This is the arm between a retract servo and the link that lifts a drone's leg. Datum: the turning axis, with depth measured from the flange face of its bush.

- Bush: 20 mm bore, 9 mm long, fixed in the mount.
- Servo: a disc horn behind the bush, its face 9.5 mm deep, with two M3 threads 14 mm apart.
- Link: 4 mm thick, on an 8 mm pin pressed in at 22 mm radius. It runs on the side away from the bush and sweeps across the axis, 0.2 mm clear.
- Stops: at each end of the stroke the arm rests sideways on a 4 mm dowel, 19 mm out and 9 mm off the arm's line. The dowels stand 7 mm out past the flange.
- A hard landing puts 2.3 kN in the link. The bush must take it, not the servo.
- 400 a year.

To keep the landing load off the servo, the crank carries its own journal, 19.94 mm thick and 9.6 mm long, made in one piece with the arm. It runs in the bush and just reaches the horn, which only turns it. The link pulls about 15 mm from the bush's middle, so the journal is bent with 2.3 × 14.8 = 34 N m. With its two screw holes taken out that is about 50 MPa.

The arm is 8 mm thick, so it reaches past the dowels' 7 mm ends. It is 14 mm wide, which puts its flanks on them at both ends of the stroke. A 25 mm round boss surrounds the axis, blended into the arm.

The link sweeps 0.2 mm over the face, so the horn's screws are countersunk 0.9 mm below it. The pin's head is sunk on the other side. I choose 7075 for the pressed pin and the dowels' hard contact. Journal and outline are milled in one set-up.

CAD program (CadQuery, mm):

```python
"""Crank, drawn from the face that the link sweeps, with z toward the servo: the face of the bush's flange lies at z = 8.1. With the leg down and with it raised, its arm lies on a dowel, 4 degrees past centre; the servo's horn is screwed to the end of its journal."""

import cadquery as cq

CLEAR = {3: 3.4, 4: 4.5}  # clearance holes, by thread
RUN = 0.06
SIDES = (-1, 1)
CRANK = 22
CRANK_W = 14
HORN_BOLTS = 14
CRANK_T = 8
LINK_PIN = 8
JOURNAL = 20
JOURNAL_L = 9.6
SUNK = 0.9

PIN_SINK, HORN_SINK = LINK_PIN + 2.6, 6.7 + 2 * SUNK

arm = cq.Workplane("XY").center(CRANK / 2, 0).slot2D(CRANK + CRANK_W, CRANK_W).extrude(CRANK_T)

crank = (
    cq.Workplane("XY")
    .circle(12.5)
    .extrude(CRANK_T)
    .union(arm)
    .edges("|Z")
    .edges("<X")
    .fillet(7)
    .faces(">Z")
    .workplane(origin=(0, 0, 0))
    .circle((JOURNAL - RUN) / 2)
    .extrude(JOURNAL_L)
    .pushPoints([(CRANK, 0)])
    .cskHole(LINK_PIN, PIN_SINK, 90)
    .faces("<Z")
    .workplane(origin=(0, 0, 0))
    .pushPoints([(0, s * HORN_BOLTS / 2) for s in SIDES])
    .cskHole(CLEAR[3], HORN_SINK, 90)
)

result = crank
```
